A removable deck panel bends too much under a pallet and needs two stiffeners welded below it. Dimensions in mm; x from the panel's middle, depth from its underside.

- Panel: 4 mm S235, 596 wide, with 24 mm flanges on both long sides, measured from its top. It rests on beams 870 apart.
- One long side is cut back by 90 from x -378 to -52. The flange along the cut-out is 34 mm, and there is none at its corners.
- Load on the panel: 5.2 kN over 1,000 mm of length.
- With the deck down, a fixed partition lies 20 below, along the whole stiffener.
- Chains cross beneath from x 305 to 380, with their tops 10.5 below.
- End walls begin at x ±413, 8 below.
- Either stiffener must fit either side.
- 600 a year.

Without stiffeners, the panel's 490 N·m would put about 350 MPa into its flanges, and S235 yields at 235. Two ribs, 8 mm thick and 18 mm deep, bring the flanges to about 150 MPa at mid-span. The worst place is the cut-out's corner at x -54, where one side has no flange: the ribs and the other flange carry 484 N·m there, at about 190 MPa in that flange.

That depth is what the partition allows, with 2 mm to spare. It is only needed where the moment is high, so it runs from x -200 to 200. From there the rib tapers to 7 mm at x ±340. It is just under 10 mm deep where the first chain begins, and stays above both chains.

The rib stops at x ±410, 3 mm short of the end walls. The moment has almost gone by then, and the panel alone carries it.

I laser-cut the rib from S355 and stitch weld it, which warps the thin panel less than a full seam. Both ends are alike, so there is no left or right.

CAD program (CadQuery, mm):

```python
"""Panel rib. Stitch welded under the centre panel, over a partition. Its tails pass over the lift chains"""

import cadquery as cq

WALL_X = 413
RIB_T = 8
RIB_END = WALL_X - 3
RIB_BELLY = (200, 18)
RIB_TAIL = (340, 7)


def both_halves(points):
    """The right half of an outline, from bottom to top, and its mirror image."""
    return [*points, *((-x, y) for x, y in reversed(points))]


result = (
    cq.Workplane("XY")
    .polyline(both_halves([(x, -depth) for x, depth in (RIB_BELLY, RIB_TAIL, (RIB_END, RIB_TAIL[1]), (RIB_END, 0))]))
    .close()
    .extrude(RIB_T / 2, both=True)
)
```
